The open top of a rover's welded body needs a rim to which a removable deck can be screwed and sealed. Measured from a datum on the centreline, x to the rear, the side plates stand at y 115 to 119 on both sides, the front wall at x −78 to −76, and the rear wall's outer face reaches x 208. The deck is a 2.5 mm plate on a 2 mm foam gasket, with M4 screws from above; with all that it carries it weighs about 10 kg and sees 4.5 g. A tray of electronics, x −62 to 180 and y ±104, must drop in through the rim. Outside, the room ends at y ±126. Rain and hoses reach the joint, and the deck comes off for service. Yearly need: 40.

The gasket wants one flat, unbroken face, so I cut the rim as a closed ring. Flanges bent from the four walls would leave gaps at the corners, just where water gets in.

It is 5052, since it is welded on, and 4 mm thick, so that an M4 screw gets a full diameter of thread. Outside it measures 294 x 248 mm and the band is 18 mm wide. The opening of 258 x 212 mm passes the tray with 2 mm to spare on each side. The ring stands 5 mm proud of the side plates, which gives an outside weld its corner, and reaches 9 mm inside them, where the threads lie.

Twelve threads stand at most 94 mm apart, to keep the thin deck from lifting between them. The deck's 440 N comes to about 37 N a screw, so spacing matters here and strength does not.

The model, in OpenSCAD:

```openscad
// Tub frame.

$fn = 96;

DECK_REAR = 208;
FRAME_T = 4;
FRAME_Y = 124;
FRAME_W = 18;
FRAME_FRONT = -86;
FRAME_SCREWS = [
    for (p = [[-73, 42], [-70, 111], [17, 111], [105, 111], [199, 111], [199, 40]], s = [-1, 1])
        [p[0], s * p[1]]
];

thickness = FRAME_T;
hole = 4;

size = [DECK_REAR - FRAME_FRONT, 2 * FRAME_Y];
centre = [(DECK_REAR + FRAME_FRONT) / 2, 0];

eps = 0.01;

module rounded_box(size, radius, centre = [0, 0]) {
    translate(centre)
        offset(r = radius)
            offset(delta = -radius)
                square(size, center = true);
}

module holes(places, diameter, z0, z1) {
    for (p = places)
        translate([p[0], p[1], z0 - eps])
            cylinder(d = diameter, h = z1 - z0 + 2 * eps);
}

difference() {
    linear_extrude(thickness)
        rounded_box(size, 4, centre);

    holes(FRAME_SCREWS, hole, 0, thickness);

    translate([0, 0, -eps])
        linear_extrude(thickness + 2 * eps)
            rounded_box([for (v = size) v - 2 * FRAME_W], 8, centre);
}
```
